A wheelchair seat rides on a parallelogram lift, and two upright cheeks link the lift's moving ends to the seat's pivot and to the base of the rod that tilts it. Each cheek has three 12 mm pins. From the seat pivot, x rearward and z up, the lower links' pin lies at (30, −75) and the tilt rod's at (−263, −128); a 25 × 25 mm cross tube between the cheeks is centred at (−19, −68). The cross tube ends 31 mm from the chair's middle and the lift arms and links move from 37 mm outward, which leaves 6 mm for the cheek. With the seat down, the floor is 150 mm below the pivot. The tilt rod can push with 10,000 N, shared by both cheeks. Make 1,200 a year for indoor and wet outdoor use.

Three pins and 6 mm of room call for a flat triangular plate. I use 5 mm S355, laser-cut, which leaves 1 mm beside the moving arms. Rounded ends of 14 to 16 mm radius surround the pins.

Each cheek takes 5,000 N from the tilt rod. Even if all of it acted square to the plate's length, the 57 mm deep section about 100 mm from that eye would see 5,000 × 100 / (5 × 57² / 6) = 185 MPa. Bearing on the rod's pin is 5,000 / (12 × 5) = 83 MPa. The other two pins take more, because the links must keep the cheek from turning about the seat pivot. The rod's line passes up to 116 mm from that pivot and the links' line as near as 67 mm, so the links' pin takes up to 5,000 × 116 / 67 = 8,700 N and the seat pivot at most 5,000 + 8,700 = 13,700 N. That is 13,700 / (12 × 5) = 228 MPa, still below the 355 MPa yield of S355. A triangular window behind that section takes out metal near the middle of the depth, where it does little in bending.

The tilt rod's hole is reamed 0.03 mm under 12 mm to grip a plain dowel, since a pin's head or clip wouldn't fit in the 1 mm gap. The other two are reamed to 12 mm. Holes are finished after welding, so that both cheeks line up.

The part in CadQuery (millimetres):

```python
"""Lift head, seen from the side: x runs rearward and y up. The origin is the chair's; the seat pivot lies at (608.8, 176.1)."""

import math
import cadquery as cq


def polar(origin, radius, angle):
    return (origin[0] + radius * math.cos(math.radians(angle)), origin[1] + radius * math.sin(math.radians(angle)))


def heading(start, end):
    return math.degrees(math.atan2(end[1] - start[1], end[0] - start[0]))


PIN_D = 12
DOWEL_GRIP = 0.03  # seats for dowels in steel are reamed this much undersize
LINK_OFFSET = (30, -75)
TILT_ROD_BASE = (346, 48)
HEAD_T = 5
SEAT_TILT = 32
SEAT = (630, 210)
TILT_PIVOT = polar(SEAT, -40, 90 - SEAT_TILT)
LINK_END = (TILT_PIVOT[0] + LINK_OFFSET[0], TILT_PIVOT[1] + LINK_OFFSET[1])


def lap_runs(circles):
    """The straights of a band that runs anticlockwise round circles (x, y, r)."""
    runs = []
    for a, b in zip(circles, circles[1:] + circles[:1]):
        normal = heading(a, b) - math.degrees(math.acos((a[2] - b[2]) / math.dist(a[:2], b[:2])))
        runs.append((polar(a, a[2], normal), polar(b, b[2], normal)))
    return runs


base_run, link_run, pivot_run = lap_runs([(*TILT_ROD_BASE, 14), (*LINK_END, 15), (*TILT_PIVOT, 16)])

head = (
    cq.Workplane("XY")
    .moveTo(*base_run[0])
    .lineTo(*base_run[1])
    .tangentArcPoint(link_run[0], relative=False)
    .lineTo(*link_run[1])
    .tangentArcPoint(pivot_run[0], relative=False)
    .lineTo(*pivot_run[1])
    .tangentArcPoint(base_run[0], relative=False)
    .close()
    .pushPoints([TILT_ROD_BASE])
    .circle((PIN_D - DOWEL_GRIP) / 2)
    .pushPoints([LINK_END, TILT_PIVOT])
    .circle(PIN_D / 2)
    .extrude(HEAD_T / 2, both=True)
)

window = (
    cq.Workplane("XY")
    .polyline([(450, 76), (525, 90), (525, 116)])
    .close()
    .extrude(HEAD_T, both=True)
    .edges("|Z and <X")
    .fillet(5)
    .edges("|Z and >X")
    .fillet(8)
)

result = head.cut(window)
```
